Under the rear of a cleaning robot a plate carries a damp mop cloth. Datum: x from the middle, y rearward from the wheel axle, z up, with the robot standing at z 2.

- The robot's belly is flat at z 13, its floor 2.2 mm thick, and slopes up beyond a radius of 140 mm to z 23.5 at 164 mm. It has slots of 2.4 × 8.4 mm at x ±82.9, y 70.
- The cloth is D-shaped: x ±143, straight edge at y 50, round edge of radius 166 about (0, 5). It is 3 mm thick, its top at z 5, and hangs on 1 mm hook tape under the plate at z 6.
- Water drips from the belly at x ±78.5, y 58.5, onto felt strips of 90 × 6 × 6 mm that must stand on the cloth.
- A 6 × 3 mm magnet at (-84, 84) tells the robot that the mop is on.
- A bin slides out rearward above, within x ±72, from z 15.
- Users pull the plate off by hand, without tools.
- 60,000 a year.

The plate follows the cloth's outline 1 mm inside it, so the cloth and not the plate touches skirting boards. It is 2 mm thick in ABS. A rim of the same thickness stiffens it. Along the straight edge it bears against the belly; at the sides it is cut to the slope, with about 0.4 to 0.7 mm of play. The round edge lies outside the belly, so its rim, which rises to z 23, bears on nothing. Between x ±75 the rim stays below z 14, so the bin can pass.

Without ribs, only the side rims back the plate behind its hooks, and they end at about y 85, 15 mm behind them. The rear edge, 85 mm further back, can then rise some 2.5 mm before these rims touch the belly, and a push of 3 to 4 N there, as when the robot is set down tail first, levers the hooks out. So two ribs 1.4 mm thick stand at x ±80, from y 100 to 140, with their tops cut to lie 0.1 mm under the belly. They stop the rear edge after some 0.15 mm. They touch 70 mm behind the hooks and 30 mm before the edge, so with hooks that hold 20 N it takes 20 × 70 / 30, about 47 N, to lever them out.

Two snap hooks enter the belly's slots. Their 0.55 mm barbs have slanted undersides, so a firm straight pull frees them; the force, some 20 N, is to be tried. Each stem bends over 7 mm, a strain of about 1.5 %. A window under each hook lets the mould's core form the barb, so the tool needs no slides.

The felt strips sit in two raised frames that are open through the plate. They stand on the cloth and catch the drips above. The frames are 0.4 mm narrower than the felt, which grips it without glue. A round collar locates the magnet.

The model, in build123d:

```python
"""Mop plate."""

import math
from build123d import *

WALL = 2.2
DRAFT = 1
RIB_DRAFT = 0.6
BARB = 0.5
GRIP = 0.2
SIDES = (1, -1)  # left, right
BELLY = 13
FLOOR = BELLY + WALL
DRIP_AT = (78.5, 58.5)
HALL_AT = [(-60, 39.4), (-84, 84)]  # sensors for bin and mop
BAY_X = 72
MOP_X = 143
MOP_Y = 50
MOP_R = 166
MOP_AT = (0, 5)
MOP_Z = 6
MOP_HOOK = (84, 70)
WICK = (90, 6, 6)


def polar(r, angle, about=(0, 0)):
    return about[0] + r * math.cos(math.radians(angle)), about[1] + r * math.sin(math.radians(angle))


def disc(d, at=(0, 0)):
    return Face(Wire.make_circle(d / 2, Plane((*at, 0))))


def outline(*corners):
    """A closed outline. A corner is (x, y) or (x, y, radius); [x, y] is a point on an arc between its neighbours."""
    edges = []
    for k, corner in enumerate(corners):
        after, beyond = corners[(k + 1) % len(corners)], corners[(k + 2) % len(corners)]
        if isinstance(corner, tuple):
            edges.append(Edge.make_three_point_arc(corner[:2], tuple(after), beyond[:2]) if isinstance(after, list) else Edge.make_line(corner[:2], after[:2]))
    face = Face(Wire(edges))
    for x, y, r in (c for c in corners if len(c) == 3 and c[2]):
        face = face.fillet_2d(r, [face.vertices().sort_by_distance((x, y, 0))[0]])
    return face if face.normal_at().Z > 0 else -face


def rect(x0, x1, y0, y1, r=0):
    return outline((x0, y0, r), (x1, y0, r), (x1, y1, r), (x0, y1, r))


def patch(length, width, at=(0, 0), angle=0, r=0):
    return Pos(*at) * Rot(0, 0, angle) * rect(-length / 2, length / 2, -width / 2, width / 2, r)


def prism(face, z0, z1, lean=0):
    """The outline is true at z0, and its walls lean in toward z1."""
    solid = Solid.extrude(Pos(0, 0, z0) * face.face(), (0, 0, z1 - z0))
    walls = [f for f in solid.faces() if abs(f.center().Z - z0) > 1e-4 and abs(f.center().Z - z1) > 1e-4]
    return solid.draft(walls, Plane((0, 0, z0), z_dir=(0, 0, z1 - z0)), lean) if lean else solid


def along_y(face, y0, y1, lean=0):
    """An outline in (x, z), drawn out along y."""
    return Plane.XZ * prism(face, -y0, -y1, lean)


def turned(*profile, at=(0, 0), start=0, sweep=360):
    """A profile in (r, z), revolved."""
    return Pos(*at) * Rot(0, 0, start) * Solid.revolve(Plane.XZ * outline(*profile), sweep, Axis.Z)


def several(items):
    return list(items) if isinstance(items, list) else [items]


def pad(faces, z0, z1, lean=0):
    add([prism(face, z0, z1, lean) for face in several(faces)])


def pocket(faces, z0, z1, lean=0):
    cut([prism(face, z0, z1, lean) for face in several(faces)])


def cut(solids):
    add(solids, mode=Mode.SUBTRACT)


def hook(at, facing, root, catch, width, thick=1.3, barb=BARB, ramp=0):
    """A snap hook: its stem runs from the level root past the level catch; at is the middle of the face that carries the barb. With a ramp, a pull undoes it."""
    way = math.copysign(1, catch - root)
    nose, tip = [(0, catch), (barb, catch + way * ramp), (barb, catch + way * (ramp + 0.4))] if barb else [], catch + way * (ramp + 2.4)
    profile = outline((-thick - 0.4, root), (-0.2 if barb else 0, root), *nose, (-0.4 if barb else 0, tip), (-thick, tip))
    return Pos(*at) * Rot(0, 0, facing) * along_y(profile, -width / 2, width / 2)


DRIPS = [(s * DRIP_AT[0], DRIP_AT[1]) for s in SIDES]


def mop_outline(inset=0):
    x, r = MOP_X - inset, MOP_R - inset
    back = MOP_AT[1] + math.sqrt(r * r - x * x)
    return outline((-x, MOP_Y + inset, max(4 - inset, 1)), (x, MOP_Y + inset, max(4 - inset, 1)), (x, back, 20 - inset), [0, MOP_AT[1] + r], (-x, back, 20 - inset))


MOP_HOOKS = [((s * MOP_HOOK[0], MOP_HOOK[1]), 90 - 90 * s) for s in SIDES]

top = MOP_Z + 2
with BuildPart() as plate:
    pad(mop_outline(1), MOP_Z, 23, DRAFT)
    pocket(mop_outline(3), 23, top, DRAFT)
    cut(turned((0, BELLY - 0.05), (140.5, BELLY - 0.05), (165, 23.2), (165, 30), (0, 30)))  # under the belly the rim follows its slope; the round edge lies outside this cut
    pocket(rect(-BAY_X - 3, BAY_X + 3, 100, 200), BELLY + 1, 30, -20)
    belly = turned((0, BELLY - 0.1), (140, BELLY - 0.1), (164, 23.4), (164, 30), (0, 30))  # with 0.1 of play
    add([prism(patch(1.4, 40, (s * 80, 120)), top - 1, 23, RIB_DRAFT) - belly for s in SIDES])  # ribs that back the plate behind its hooks
    pad([patch(WICK[0] + 2.6, WICK[1] + 2.6, at, r=1) for at in DRIPS], top - 1, BELLY - 0.8, RIB_DRAFT)  # seats of the wicks
    pocket([patch(WICK[0] - GRIP, WICK[1] - 2 * GRIP, at, r=0.5) for at in DRIPS], MOP_Z, BELLY, -RIB_DRAFT)
    pad(disc(8.6, HALL_AT[1]) - disc(6, HALL_AT[1]), top - 1, top + 3)  # seat of the magnet
    pocket([patch(1.7, 9.4, polar(0.65, facing, at), facing) for at, facing in MOP_HOOKS], MOP_Z - 1, top + 1)
    add([hook(at, facing, top - 1, FLOOR, 8, 1, 0.55, 0.5) for at, facing in MOP_HOOKS])  # about 20 N pull it off

result = plate.part
```
